Please design the arm that turns a potentiometer in a hand-worn controller. A link pulls on it, and it passes the turn to a hub on the sensor's shaft.

Take the shaft's axis as datum, with x toward the link. The hub's flat top is 5.5 mm in radius round the axis, with lobes of 2 mm radius round two M2 threaded holes at (0.8, 5.4) and (0.8, -5.4). The shaft ends 0.5 mm below that top. The link's ball has an M2 bore and a 5.5 mm flange. It hangs at (10, 0), with its flange level with the hub's top and its bore parallel to the shaft. The eye round the ball is 7 mm across.

The link pulls with up to 1.5 N in any direction across the shaft, over a swing of up to 83 degrees. Use is indoors and dry. We need 1,500 a year and have no budget for press tools.

The hub's top and the ball's flange lie at one level, so a flat piece can bridge them with no step. The link's eye then hangs beside the hub: its inner edge is 10 - 3.5 = 6.5 mm from the axis, 1 mm clear of the hub's 5.5 mm round.

Load hardly matters. 1.5 N at 10 mm is 15 N mm, well under 1 MPa in this section. I laser-cut the arm from 5 mm acetal, which needs no tool at 1,500 a year.

Three 2.2 mm holes clear the M2 screws. The tip has a radius of 2.8 mm, just enough to back the whole 5.5 mm flange, and leaves 1.7 mm round its hole. Lobes of 2.5 mm radius leave 1.4 mm round the two hub screws. Straight tangents join these rounds to a 5.5 mm back that follows the hub. There is no centre hole, because the shaft stops short of the arm.

The part in CadQuery (millimetres):

```python
"""Crank arm."""

from math import asin, atan2, cos, hypot, sin, tau
import cadquery as cq

CRANK_SHEET = 5
M2_CLEAR = 2.2
CRANK_RADIUS = 10
HUB_ROUND, CRANK_LOBE, CRANK_TIP = 5.5, 2.5, 2.8
CRANK_SCREWS = [(0.8, -5.4), (0.8, 5.4)]  # over the hub's threaded holes


def heading(a, b):
    """Of the tangent from circle a to circle b, each (x, y, r), which keeps both on its left; a negative r lies on its right."""
    return atan2(b[1] - a[1], b[0] - a[0]) + asin((a[2] - b[2]) / hypot(b[0] - a[0], b[1] - a[1]))


def turning(r, come, go):
    return (go - come) % tau if r > 0 else -((come - go) % tau)


def wrap(circle, come, go):
    """Start, middle and end of the arc between two tangents."""
    x, y, r = circle
    return [(x + r * sin(t), y - r * cos(t)) for t in (come + k * turning(r, come, go) for k in (0, 0.5, 1))]


def belt(circles):
    """Each circle with the headings in and out of a band that runs anticlockwise round them all."""
    runs = list(map(heading, circles, circles[1:] + circles[:1]))
    return list(zip(circles, runs[-1:] + runs, runs))


def belt_outline(circles):
    arcs = [wrap(*bend) for bend in belt(circles)]
    outline = cq.Workplane("XY").moveTo(*arcs[-1][2])
    for start, middle, end in arcs:
        outline = outline.lineTo(*start).threePointArc(middle, end)
    return outline.close()


low, high = CRANK_SCREWS
outline = belt_outline([(CRANK_RADIUS, 0, CRANK_TIP), (*high, CRANK_LOBE), (0, 0, HUB_ROUND), (*low, CRANK_LOBE)])

result = (
    outline
    .pushPoints([(CRANK_RADIUS, 0), *CRANK_SCREWS])
    .circle(M2_CLEAR / 2)
    .extrude(CRANK_SHEET)
)
```
